Design the front and top skin of a control console, 40 a year. It drops in between cheeks 516 mm apart. From the bar it stands on, its outline rises 24.5 mm, slopes back at 58.5° to 149 mm high, then runs level to 224.5 mm behind the front. The rear cover ends 15.5 mm below the top. Two 3 mm pins stand in the bar, 10.5 back, ±160 across. M3 screws hold the top, 142 and 154.5 back, at 0 and ±241. The switch and the hour meter carry 115 V, so the skin is earthed: a bought aluminium boss, 8 mm across, 10 high and tapped M4, is welded under the top, 191.5 back and 200 to the right.

On the slope (across, up from its lower edge):
- 12 mm bushings: (207, 101.5), (131, 50.5), (169, 50.5), (0, 124.5), (-188, 49.5), (-39.5, 52.5)
- gauge, 40 mm: (-188, 99.5)
- hour meter, 36.5 x 21: (150, 101.5)
- switch, 26 x 20: (207, 50.5)
- display, 71.3 x 24.3: (9.5, 85.5)
- keypad, 66 x 27: (9.5, 52.5)
- studs with 4.2 mm collars: (±53, 34.5 and 104.5)

Fingers press with 20 N at most.

The outline is a chain of flats, so one 2 mm sheet of 5052 with four bends makes the whole skin, with no seam on the sloping face. Inner radii are 2 mm. It is 515 mm wide, 0.5 mm short of each cheek for the coating.

At the bottom, an 18 mm foot turns inward and lies on the bar; two 3.4 mm holes drop over the pins, so the lower edge needs no screws. Six M3 screws hold the top. A 15 mm lip at the rear stiffens that edge and meets the back cover with a 0.5 mm gap.

All openings are laser cut in the flat. Bushings get 12.2 mm holes, and gauge, meter and switch 0.4 mm of room. Display and keypad get 2 mm, since something else locates them, and the stud holes are 4.6 mm for the collars. It is bent from its edges inward. Then the earth boss is welded on by capacitor discharge, and the skin is powder coated with the boss's end and thread masked, since a coat there would insulate the earth wire.

The part in build123d (millimetres):

```python
"""Console panel. Its origin is at the middle of its front, 11 mm below the top of the bar; +x points forward, +y to the right, +z up."""

import math
from build123d import *

SEAM = 0.5  # between cut and coated pieces
TOP = 254
RAIL = 39
RAIL_Z = TOP - RAIL
MEMBER_H = 50
MEMBER_TOP = RAIL_Z + MEMBER_H
CONSOLE_Y, CONSOLE_FRONT, CONSOLE_REAR, CONSOLE_TOP, KNEE_Z, SLOPE = 258, -133.5, -358, 414, 289.5, 58.5
BROW_X = CONSOLE_FRONT - (CONSOLE_TOP - KNEE_Z) / math.tan(math.radians(SLOPE))
PANEL_T, PANEL_FOOT, PANEL_LIP = 2, 18, 15
PANEL_PIN_X = -144
PANEL_PIN_Y = 160
TOP_SCREW_X, TOP_SCREW_Y = (-288, -275.5), 241
GAUGE_UV, REGULATOR_UV, READY_UV, BEZEL_UV, HOUR_METER_UV = (-188, 99.5), (-188, 49.5), (0, 124.5), (0, 69.5), (150, 101.5)
BUTTON_UV, POWER_UV = [(207, 101.5), (131, 50.5), (169, 50.5)], (207, 50.5)  # start, reset, stand-by; power
BUSHING_HOLE = 12.2
GAUGE_D = 40
HOUR_METER_BODY = (36.5, 21)
POWER_BODY = (26, 20)
BEZEL_STUD = (53, 35)
LCD_UV = (9.5, 16)
KEYPAD_UV = (9.5, -17)
KEYPAD = (66, 27)
TIME_UV = (-39.5, -17)
CONSOLE_DEEP = CONSOLE_FRONT - CONSOLE_REAR
CONSOLE_H = CONSOLE_TOP - TOP
PANEL_FOLD = [(-PANEL_FOOT, MEMBER_TOP - TOP), (0, MEMBER_TOP - TOP), (0, KNEE_Z - TOP), (BROW_X - CONSOLE_FRONT, CONSOLE_H), (-CONSOLE_DEEP, CONSOLE_H), (-CONSOLE_DEEP, CONSOLE_H - PANEL_LIP)], PANEL_T, PANEL_T
CLEAR = {2: 2.4, 3: 3.4, 4: 4.5, 5: 5.5, 8: 9}
LCD_FRAME = (71.3, 24.3)
DOWN = (Align.CENTER, Align.CENTER, Align.MAX)
PX = (1, 0, 0)
PY = (0, 1, 0)
PZ = (0, 0, 1)
SIDES = (1, -1)
FLIP = Rot(180, 0, 0)


def at(x, y, z, way=PZ, across=None):
    """A place whose z axis points along way."""
    return Location(Plane((x, y, z), x_dir=across or (PY if way[0] else PX), z_dir=way))


def each(places, spots):
    """The spots of one piece, on all of its copies."""
    return [place * spot for place in places for spot in spots]


def drill(screws, d, depth, frame=Location()):
    """Holes under the screws, to a depth below their heads; frame is where the piece stands."""
    with Locations(*[frame.inverse() * screw for screw in screws]):
        Cylinder(d / 2, depth, align=DOWN, mode=Mode.SUBTRACT)


def folded(points, t, radius):
    """The section in the XZ plane of a bent sheet that lies to the left of the points."""
    path = [Vector(p) for p in points]
    ways = [(b - a).normalized() for a, b in zip(path, path[1:])]
    left = [Vector(-w.Y, w.X) for w in ways]
    other = [p + (a + b) * (t / (1 + a.dot(b))) for p, a, b in zip(path, [left[0], *left], [*left, left[-1]])]
    with BuildSketch(Plane.XZ, mode=Mode.PRIVATE) as section:
        Polygon(*path, *reversed(other), align=None)
        for k in range(1, len(path) - 1):
            outer, inner = (path[k], other[k]) if ways[k - 1].cross(ways[k]).Z > 0 else (other[k], path[k])
            fillet(section.vertices().sort_by_distance(outer)[0], radius + t)
            fillet(section.vertices().sort_by_distance(inner)[0], radius)
    return section.sketch


FACE = at(CONSOLE_FRONT, 0, KNEE_Z, (math.sin(math.radians(SLOPE)), 0, math.cos(math.radians(SLOPE))))
CONSOLE_AT = Pos(CONSOLE_FRONT, 0, TOP)
TOP_SCREWS = [Pos(x, k * TOP_SCREW_Y, CONSOLE_TOP) for x in TOP_SCREW_X for k in (-1, 0, 1)]
PANEL_PIN_HOLES = [Pos(PANEL_PIN_X, y * PANEL_PIN_Y, MEMBER_TOP) for y in SIDES]
STUD_HOLES = [Pos(u * BEZEL_STUD[0], v * BEZEL_STUD[1]) for u in SIDES for v in SIDES]

with BuildPart() as panel:
    extrude(folded(*PANEL_FOLD), CONSOLE_Y - SEAM, both=True)
    with BuildSketch(Plane(CONSOLE_AT.inverse() * FACE)):
        with Locations(*BUTTON_UV, READY_UV, REGULATOR_UV):
            Circle(BUSHING_HOLE / 2)
        with Locations(GAUGE_UV):
            Circle(GAUGE_D / 2 + 0.2)
        for uv, (width, height) in ((HOUR_METER_UV, HOUR_METER_BODY), (POWER_UV, POWER_BODY)):
            with Locations(uv):
                Rectangle(width + 0.4, height + 0.4)
        with Locations(BEZEL_UV):
            with Locations(LCD_UV):
                RectangleRounded(LCD_FRAME[0] + 2, LCD_FRAME[1] + 2, 1)
            with Locations(KEYPAD_UV):
                RectangleRounded(KEYPAD[0] + 2, KEYPAD[1] + 2, 1)
            with Locations(TIME_UV):
                Circle(BUSHING_HOLE / 2)
            with Locations(*STUD_HOLES):
                Circle(2.3)
    extrude(amount=-PANEL_T, mode=Mode.SUBTRACT)
    drill(TOP_SCREWS + each(PANEL_PIN_HOLES, [FLIP]), CLEAR[3], PANEL_T, CONSOLE_AT)

result = panel.part
```
